- Lower body of an 18.6 kg robotic mower; keeps hose water (IP56) out of the space above its floor. 60,000 a year.
- Datum: ground under rear axle; X forward, Y left, Z up, mm.
- Underside, Z100: rear axle screws (±19,±29/±48); front pivot bushes Ø14 along X at (430,0), cap screws (407.5/452.5,±17); front beam, 26 wide, rocks ±4° about the pivot and falls 6 when the mower is lifted; bumper screws (470/523,±16); belly covers (−35,±37),(70,±60),(369,0),(390,±51),(484,±34).
- Cutters: boot holes Ø68, roof Z119, (220,±101); rod inserts Ø7, top Z120, (165/275,±101).
- Above: lift motor Z114, three screws 25 from (220,0) at 60/180/300°; battery Z116 (104/144,±73); boards Z122 (−40,±22),(50,±38), Z112 (144/266,±153/±201), Z109 (209/242,0),(299.5/348.5,±39).
- Shell joint (the shell's edge; a gasket squeezed to 4 mm lies between it and this part's rim): (−94,±34,211),(−28,±62,205),(62,±217,176),(122,±230,162),(287,±230,130),(362,±72,152),(490,±53,127),(537,±33,117); screws (−58,0,210),(25,±104,196),(127,±186,174),(288,±170,148),(335,±55,190),(486,0,144).
- Tail window 66×30, Z156. Rail screws X136/198/256, Z65.
- Lead holes Ø20 (65,±24),(378,±32); Ø14 (515,0); vent Ø12 (−28,0); shell drain Ø5 (66,0,208); lift sensor (261,36,181).
- Hand grips X133–256, Z109–139. Wheels Ø180 and their hubs turn about X0 and X430, Z90, beyond |Y|114.
- Axle torque 13.4 N m peak.

Nearly every neighbour bolts to this part, so one moulding that holds all the positions beats an assembly. PC-ABS is tough enough for knocks, and 60,000 a year pays for a large mould with three slides, for the side openings and the tail window.

The floor is 4 mm thick with its underside at Z100. The outer walls are 4 mm above the floor, carry 1 degree of draft, 8 at the tail, and beside the cutters reach down to Z58 as a thinner skirt. The screws for axles, bumper and covers enter blind bosses that end at Z115, so they open no path for water. The tall shell posts are hollow from below with walls of about 2.4 mm, which avoids thick plastic and lets the screws sit deep inside. Cups on eight of the posts guide the shell into place.

The cutter openings sit in raised wells, which give the boots height to fold. Ribs run from the rod posts to the walls behind and ahead of them and carry the deck's load there. Short spigots at the bumper screws take side blows off the screws.

CAD program (build123d, mm):

```python
"""Chassis."""

import functools
import math
from build123d import *

DRAFT = 1  # degrees, on moulded walls where no other draft is given
SIDES = (1, -1)  # left, right
WHEELBASE = 430
PILOT = {2.9: 2.35, 3.5: 2.8, 4.2: 3.4}  # core holes for thread-forming screws
CLEAR = {2.9: 3.3, 3.5: 3.9, 4.2: 4.6, 3: 3.4, 4: 4.5}


def tan(degrees):
    return math.tan(math.radians(degrees))


def polar(radius, degrees):
    return radius * math.cos(math.radians(degrees)), radius * math.sin(math.radians(degrees))


def around(radius, count, start=0):
    return [polar(radius, start + k * 360 / count) for k in range(count)]


def paired(places):
    """Each place and its twin on the other side."""
    return [(x, s * y, *rest) for x, y, *rest in places for s in (SIDES if y else (1,))]


def both(half):
    """A closed outline from its left half, which runs from the rear to the front."""
    return [(x, -y, *rest) for x, y, *rest in half] + list(half[::-1])


def rect(length, width, radius=0, at=(0, 0)):
    return [(at[0] + a * length / 2, at[1] + b * width / 2, radius) for a, b in ((-1, -1), (1, -1), (1, 1), (-1, 1))]


BODY_Y = 230
PLAN = [(-94, 34, 10), (-28, 62, 10), (62, 217, 9), (122, BODY_Y, 40), (287, BODY_Y, 38), (362, 72, 28), (490, 53, 90), (537, 33, 16)]
SEAM = [(-160, 217), (-28, 205), (62, 176), (122, 162), (287, 130), (362, 152), (600, 105)]
SEAM_GAP = 4
DRAIN_AT = (66, 0)
DRAIN_BORE = 5
DRAIN_Z = 208
POSTS = paired([(-58, 0, 210), (127, 186, 174), (288, 170, 148), (335, 55, 190), (486, 0, 144)])  # shell screws, and where post and boss meet
WING_POSTS = paired([(25, 104, 196)])  # those over the rear wheels
SHELL_SCREWS, POST_CUP = POSTS + WING_POSTS, (8.9, 2.5)  # cups on the posts lead the shell's bosses to their places: across and deep
WALL, FLOOR_Z, FLOOR_T = 4, 100, 4  # the floor's underside is the cutter recess's ceiling
FLOOR_TOP = FLOOR_Z + FLOOR_T
SKIRT_Z, BAY_Z, TAIL_LEAN, WING_T = 58, 66, 8, SEAM_GAP + 3
ARCH = [(122, 250, 0), (90, 84, 14), (-150, 43, 0), (-150, 250, 0)]  # the rear wheel's room
WING_RIBS = (118, 152, 186)
BULKHEADS = [(-47, 49), (88, 80), (353, 88), (498, 46)]  # x and half width of the walls under the floor
BOSS_TOP = 115  # blind bosses for screws from below
PANEL = [(123, 80, 8), (266, 80, 12), (264, 122, 12), (125, 146, 8)]  # (x, z)
GRIP = [(133, 109, 4), (256, 109, 3), (256, 118, 3), (133, 139, 4)]
PANEL_SUNK = 1.4
RAIL_SCREW_X, RAIL_SCREW_Z = (136, 198, 256), 65
TAIL_PANEL_Z = 156
TAIL_WINDOW = rect(66, 30, 4)
GROMMETS = paired([(65, 24), (378, 32)])
GROMMET_HOLE = 20
NOSE_GROMMET = (515, 0)
NOSE_GROMMET_HOLE = 14
VENT_AT, VENT_D = (-28, 0), 12
ROCK = 4
BEAM_W = 26
PIVOT_L = 60
PIVOT_BUSH_D = 14
PIVOT_BUSH_L = 13
TUNNEL_L, TUNNEL_TOP, HUMP_WALL = 32, 116, 3
SADDLE_SCREW_Y = 17
PIVOT_SCREWS = [(WHEELBASE + s * (TUNNEL_L + PIVOT_BUSH_L) / 2, SADDLE_SCREW_Y) for s in SIDES]
FOOT_Y = (29, 48)  # of the rear beam's screws
BEAM_SCREWS = paired([(x, y) for x in (-19, 19) for y in FOOT_Y])
CUT_X, CUT_Y = 220, 101
CUT_LOW = 25
GUIDE_Z = (95, 119)
WELL_D = 84
WELL_TOP = 119
BOOT_HOLE = 68
ROD_X = 55
ROD_SOCKET_Z = CUT_LOW + GUIDE_Z[0]
ROD_INSERT = (6, 7, 12)
RODS = paired([(CUT_X - ROD_X, CUT_Y), (CUT_X + ROD_X, CUT_Y)])
LIFT_MOTOR_Z = 114
LIFT_MOTOR_SCREWS = [(CUT_X + x, y) for x, y in around(25, 3, 180)]
ENCODER_Z, ENCODER_SCREWS = 109, [(CUT_X + 22, 0), (CUT_X - 11, 0)]
TOP_SENSOR = (261, 36, 181)
TAIL_COVER_SCREWS = paired([(-35, 37), (70, 60)])
NOSE_COVER_SCREWS = paired([(369, 0), (390, 51), (484, 34)])
TONGUE_W = 50
TONGUE_SCREWS = [(470, 16), (523, 16)]
TONGUE_SPIGOT = (10, 3)
BATTERY_X = 124
BATTERY_LUG_Z = 116
BATTERY_SCREWS = paired([(BATTERY_X - 20, 73), (BATTERY_X + 20, 73)])
MAIN_BOARD_Z = 122
MAIN_BOARD_SCREWS = paired([(-40, 22), (50, 38)])
DRIVER_AT = (205, 177)
DRIVER_Z = 112
DRIVER_HOLES = [(x, y) for x in (-61, 61) for y in (-24, 24)]
DRIVER_SCREWS = paired([(DRIVER_AT[0] + x, DRIVER_AT[1] + y) for x, y in DRIVER_HOLES])
COMPUTER_SCREWS = paired([(299.5, 39), (348.5, 39)])
FLOOR_RIBS = [((x, -y), (x, y)) for x, y in ((182, 52), (288, 150), (362, 60))] + [((x0, s * y), (x1, s * y)) for s in SIDES for x0, x1, y in ((110, 186, 140), (254, 312, 140), (-40, 56, 10))]


def moved_in(corners, insets):
    """The outline (x, y, corner radius) with each side moved inward: one figure, or a pair for the two ends of each side."""
    points = [Vector(c[0], c[1]) for c in corners]
    sides = list(zip(points, points[1:] + points[:1]))
    hand = math.copysign(1, sum(a.cross(b).Z for a, b in sides))
    insets = insets if isinstance(insets, list) else [(insets, insets)] * len(sides)
    normals = [Vector(0, 0, hand).cross(b - a).normalized() for a, b in sides]
    lines = [(a + n * i, b + n * j) for (a, b), n, (i, j) in zip(sides, normals, insets)]
    out = []
    for k, corner in enumerate(corners):
        (a, b), (c, d) = lines[k - 1], lines[k]
        turn = (b - a).cross(d - c).Z
        meet = a + (b - a) * ((c - a).cross(d - c).Z / turn)
        radius = corner[2] if len(corner) > 2 else 0
        shrink = min(insets[k - 1][1], insets[k][0], key=abs) * math.copysign(1, turn * hand)
        out.append((meet.X, meet.Y, max(radius - shrink, 0.4) if radius else 0))
    return out


def outline(corners, z=0):
    """A closed wire at height z through (x, y, corner radius)."""
    points, turns = [Vector(c[0], c[1], z) for c in corners], []
    for k, p in enumerate(points):
        radius = corners[k][2] if len(corners[k]) > 2 else 0
        u, v = (points[k - 1] - p).normalized(), (points[(k + 1) % len(points)] - p).normalized()
        half = math.radians(u.get_angle(v)) / 2
        reach = radius / math.tan(half)
        turns.append((p + u * reach, p + (u + v).normalized() * (radius / math.sin(half) - radius), p + v * reach) if radius else (p,))
    edges = []
    for turn, following in zip(turns, turns[1:] + turns[:1]):
        edges += [Edge.make_three_point_arc(*turn)] if len(turn) > 1 else []
        edges.append(Edge.make_line(turn[-1], following[0]))
    return Wire(edges)


def tiers(*levels):
    """A solid ruled through outlines: (corners, z) or (corners, z, inset)."""
    return Solid.make_loft([outline(moved_in(c, inset[0]) if inset else c, z) for c, z, *inset in levels], ruled=True)


def prism(corners, z0, z1, draft=DRAFT, inset=0):
    """An outline at z0 drawn to z1, narrowing by its draft on the way."""
    if not draft:
        return Solid.extrude(Face(outline(moved_in(corners, inset), z0)), (0, 0, z1 - z0))
    return tiers((corners, z0, inset), (corners, z1, inset + abs(z1 - z0) * tan(draft)))


def peg(d, z0, z1, at=(0, 0), draft=DRAFT):
    """A round post of diameter d at z0, narrowing by its draft toward z1."""
    base = Plane((at[0], at[1], z0), x_dir=(1, 0, 0), z_dir=(0, 0, z1 - z0))
    height = abs(z1 - z0)
    return Solid.make_cone(d / 2, d / 2 - height * tan(draft), height, base) if draft else Solid.make_cylinder(d / 2, height, base)


def bore(d, z0, z1, at=(0, 0)):
    return peg(d, z0, z1, at, 0)


def block(x0, x1, y0, y1, z0, z1):
    return Solid.make_box(abs(x1 - x0), abs(y1 - y0), abs(z1 - z0), Plane((min(x0, x1), min(y0, y1), min(z0, z1))))


def across(profile, y0=-400, y1=400):
    """A side profile (x, z, corner radius) drawn from y0 to y1."""
    return Solid.extrude(Pos(0, y0) * (Plane.XZ * Face(outline(profile))), (0, y1 - y0, 0))


def lengthwise(profile, x0, x1):
    """A cross section (y, z, corner radius) drawn from x0 to x1."""
    return Solid.extrude(Plane.YZ.offset(x0) * Face(outline(profile)), (x1 - x0, 0, 0))


def rib(a, b, thick, z0, z1, draft=0.5):
    """A straight rib from a to b, thick at its root z0."""
    run = Vector(b[0] - a[0], b[1] - a[1])
    place = Location((a[0], a[1], 0), (0, 0, math.degrees(math.atan2(run.Y, run.X))))
    return place * prism(rect(run.length, thick, at=(run.length / 2, 0)), z0, z1, draft)


def sided(shape, side):
    return shape if side > 0 else shape.mirror(Plane.XZ)


def twins(*shapes):
    return [sided(shape, s) for shape in shapes for s in SIDES]


def frame(origin, z_dir, x_dir):
    return Plane(origin, x_dir=x_dir, z_dir=z_dir).location


def seam(x):
    (x0, z0), (x1, z1) = next(pair for pair in zip(SEAM, SEAM[1:]) if x <= pair[1][0])
    return z0 + (z1 - z0) * (x - x0) / (x1 - x0)


def over_seam(lift, top=330):
    """All between the seam, raised by lift, and the height top."""
    return across([(x, z + lift) for x, z in SEAM] + [(SEAM[-1][0], top), (SEAM[0][0], top)])


def leaning(corners, z, leans, inset=0, lift=0):
    """Where walls that stand on the seam, each leaning in by its angle, are at height z."""
    ends = zip(corners, corners[1:] + corners[:1], leans)
    lines = moved_in(corners, [tuple((z - seam(p[0]) - lift) * tan(lean) + inset / math.cos(math.radians(lean)) for p in (a, b)) for a, b, lean in ends])
    return [(x, y, r) for (x, y, _), (_, _, r) in zip(lines, moved_in(corners, inset))]


def walls(corners, heights, leans, inset=0, lift=0):
    return tiers(*[(leaning(corners, z, leans, inset, lift), z) for z in heights])


def tub_leans():
    return [-DRAFT] * (2 * len(PLAN) - 1) + [-TAIL_LEAN]


def arch_outline(inset):
    return moved_in(ARCH, (FLOOR_Z - 170) * tan(DRAFT) - inset)


@functools.cache
def tub(inset, low):
    """The chassis's outer body from the height low, or a room inside it."""
    arch = prism(arch_outline(inset), 40, 230, DRAFT, (40 - FLOOR_Z) * tan(DRAFT)) - over_seam(inset * 0.8 - WING_T)
    return walls(both(PLAN), sorted({low, max(low, BAY_Z), 225}), tub_leans(), inset).cut(*twins(arch)).solid()


def side_place(side):
    """The side wall's outer face: x forward, y up on the right and down on the left, z out."""
    x0, x1 = PLAN[3][0], PLAN[4][0]
    a, b = Vector(x0, side * BODY_Y, seam(x0)), Vector(x1, side * BODY_Y, seam(x1))
    normal = (b - a).cross(Vector(0, side * tan(DRAFT), 1)).normalized() * -side
    origin = Vector(0, a.Y + (normal.X * a.X + normal.Z * a.Z) / normal.Y, 0)
    return frame(origin, normal, (1, -normal.X / normal.Y, 0))


def on_side(corners, side):
    return [(x, -side * z, r) for x, z, r in corners]


def tail_place():
    """The tail's outer face: x up it, z out."""
    x = PLAN[0][0]
    return frame((x + (seam(x) - TAIL_PANEL_Z) * tan(TAIL_LEAN), 0, TAIL_PANEL_Z), (-1, 0, -tan(TAIL_LEAN)), (-tan(TAIL_LEAN), 0, 1))


def side_openings(side, reach=3):
    place = side_place(side)
    return [place * prism(on_side(PANEL, side), -PANEL_SUNK, reach, -10, -0.3), place * prism(on_side(GRIP, side), -WALL - 1, 0, -4, -2.2),
            *[Pos(x, 0, RAIL_SCREW_Z) * Rot(-90 * side, 0, 45) * bore(CLEAR[3.5], BODY_Y - 7, BODY_Y + reach) for x in RAIL_SCREW_X]]


def tail_opening(reach=3):
    return tail_place() * prism(TAIL_WINDOW, -WALL - 1, reach, -TAIL_LEAN - 3)


def chassis_humps(wall):
    """What rises from the floor hollow: seen from above with its wall, or from below with none."""
    low = FLOOR_Z + 1 if wall else FLOOR_Z - 1
    post = lambda x, y, z: peg(9.6 + 2 * wall * 0.8, z - HUMP_WALL + wall, low, (x, y), -DRAFT)
    humps = [post(*at) for at in [*POSTS, (*DRAIN_AT, DRAIN_Z)]] + [post(*at) & over_seam((1 if wall else -1) - WING_T) for at in WING_POSTS]
    humps += [peg(WELL_D + 2 * wall, WELL_TOP - HUMP_WALL + wall, low, (CUT_X, s * CUT_Y), -DRAFT) for s in SIDES]
    tunnel = prism(rect(TUNNEL_L, 200, at=(WHEELBASE, 0)), TUNNEL_TOP + wall, low, -DRAFT, -wall)
    narrow = prism(both([(WHEELBASE - 40, 63.8), (WHEELBASE + 40, 52)]), FLOOR_Z - 2, 140) if not wall else tub(WALL / 2, FLOOR_Z)
    seat = Pos(WHEELBASE, 0, FLOOR_Z) * Rot(0, 90, 0) * bore(PIVOT_BUSH_D + 2 * wall, -PIVOT_L / 2 - 1 - wall, PIVOT_L / 2 + 1 + wall)
    return humps + [tunnel & narrow, seat & block(0, 600, -99, 99, low, 200)]


def under_screws():
    """Screws that go up into the floor: x, y and size."""
    return [(*at, 4.2) for at in BEAM_SCREWS + paired(PIVOT_SCREWS + TONGUE_SCREWS)] + [(*at, 3.5) for at in TAIL_COVER_SCREWS + NOSE_COVER_SCREWS]


def floor_bosses():
    """Bosses for screws from above: x, y, height and screw."""
    return ([(*at, MAIN_BOARD_Z, 2.9) for at in MAIN_BOARD_SCREWS] + [(*at, DRIVER_Z, 2.9) for at in DRIVER_SCREWS] + [(*at, ENCODER_Z, 2.9) for at in ENCODER_SCREWS + COMPUTER_SCREWS]
            + [(*at, LIFT_MOTOR_Z, 3.5) for at in LIFT_MOTOR_SCREWS] + [(*at, BATTERY_LUG_Z, 4.2) for at in BATTERY_SCREWS])


with BuildPart() as chassis:
    add(tub(0, SKIRT_Z))
    add([tub(WALL, FLOOR_TOP), over_seam(-SEAM_GAP)], mode=Mode.SUBTRACT)
    recess = prism(leaning(both(PLAN), FLOOR_Z, tub_leans(), WALL), FLOOR_Z, SKIRT_Z - 2, -0.6).cut(*twins(prism(arch_outline(WALL), FLOOR_Z + 1, SKIRT_Z - 3, 0.6)))
    add(recess.cut(*[rib((x, -y - 9), (x, y + 9), 3.4, FLOOR_Z + 1, SKIRT_Z - 3, 0.6) for x, y in BULKHEADS]), mode=Mode.SUBTRACT)
    tail, rear, front, nose = [x for x, _ in BULKHEADS]
    add([across([(-100, 40), (rear - 4, 40), (rear - 4, BAY_Z), (tail - 3, BAY_Z), (-78, FLOOR_Z - 2), (-100, FLOOR_Z - 2)], -83, 83),
         across([(front + 4, 40), (560, 40), (560, FLOOR_Z), (526, FLOOR_Z), (nose + 3, BAY_Z), (front + 4, BAY_Z)], -100, 100),
         prism(rect(8, TONGUE_W + 1, at=(nose, 0)), FLOOR_Z, SKIRT_Z, -DRAFT)], mode=Mode.SUBTRACT)
    gussets = across([(58, seam(58) - WING_T + 1), (118, 144), (118, seam(118) - WING_T + 1)])
    add(twins(*[rib((50, y), (92 + (y - 84) * 0.193, y), 2.6, 178, 140) & gussets for y in WING_RIBS]))
    add(chassis_humps(HUMP_WALL))
    add([peg(14, z - 1, z + POST_CUP[1], (x, y)) - peg(POST_CUP[0], z, z + POST_CUP[1], (x, y), -15) for x, y, z in POSTS])
    add([peg(2 * d + 0.4, BOSS_TOP, FLOOR_Z + 1, (x, y), -DRAFT) for x, y, d in under_screws()] + [bore(TONGUE_SPIGOT[0] - 0.1, FLOOR_Z + 1, FLOOR_Z - TONGUE_SPIGOT[1], at) for at in paired(TONGUE_SCREWS)])
    add([peg(2 * d + 0.6, z, FLOOR_Z + 1, (x, y), -DRAFT) for x, y, z, d in floor_bosses()])
    add([peg(2 * ROD_INSERT[1], ROD_SOCKET_Z, FLOOR_Z + 1, at, -DRAFT) for at in RODS] + [rib((x + math.copysign(5, CUT_X - x), y), (x + math.copysign(11, CUT_X - x), y), 5, FLOOR_Z + 1, WELL_TOP - 1) for x, y in RODS])
    add([prism(rect(2.4, 18, at=(TOP_SENSOR[0] + 1.2, TOP_SENSOR[1])), TOP_SENSOR[2] + 8, FLOOR_Z + 1, -0.5), rib((TOP_SENSOR[0] + 1, TOP_SENSOR[1]), (TOP_SENSOR[0] + 16, TOP_SENSOR[1]), 3, FLOOR_Z + 1, TOP_SENSOR[2] - 12)])  # mast for the lift's top sensor
    add([rib(a, b, 2.2, FLOOR_Z + 1, FLOOR_TOP + 5) for a, b in FLOOR_RIBS])
    add([rib((x + math.copysign(5, x - CUT_X), y), (x + math.copysign(90, x - CUT_X), y), 2.6, FLOOR_Z + 1, WELL_TOP - 1) & tub(WALL / 2, FLOOR_Z) for x, y in RODS])  # carry the deck to the walls
    add(chassis_humps(0), mode=Mode.SUBTRACT)
    rock = 90 * tan(ROCK)
    notch = lengthwise([(-90, 50), (90, 50), (90, FLOOR_Z + rock), (0, FLOOR_Z), (-90, FLOOR_Z + rock)], WHEELBASE - 30, WHEELBASE + 30)
    add([notch & prism(rect(BEAM_W + 5, 200, at=(WHEELBASE, 0)), 110, 50, -3), prism(rect(BEAM_W + 3, 170), FLOOR_Z, 50, -3)], mode=Mode.SUBTRACT)  # the axles leave here
    add(side_openings(1) + side_openings(-1) + [tail_opening()], mode=Mode.SUBTRACT)
    add([bore(PILOT[d], FLOOR_Z - 4, BOSS_TOP - 2, (x, y)) for x, y, d in under_screws()] + [bore(PILOT[d], FLOOR_TOP - 2, z + 1, (x, y)) for x, y, z, d in floor_bosses()], mode=Mode.SUBTRACT)
    add([bore(CLEAR[4.2], z - 4, z + 1, (x, y)) for x, y, z in SHELL_SCREWS] + [bore(ROD_INSERT[1], FLOOR_TOP, ROD_SOCKET_Z + 1, at) for at in RODS], mode=Mode.SUBTRACT)
    add([bore(BOOT_HOLE, FLOOR_Z, WELL_TOP + 1, (CUT_X, s * CUT_Y)) for s in SIDES] + [bore(DRAIN_BORE, DRAIN_Z - 4, DRAIN_Z + 1, DRAIN_AT)], mode=Mode.SUBTRACT)
    add([bore(d, FLOOR_Z - 1, FLOOR_TOP + 1, at) for d, at in [*[(GROMMET_HOLE, at) for at in GROMMETS], (NOSE_GROMMET_HOLE, NOSE_GROMMET), (VENT_D, VENT_AT)]], mode=Mode.SUBTRACT)

result = chassis.part
```
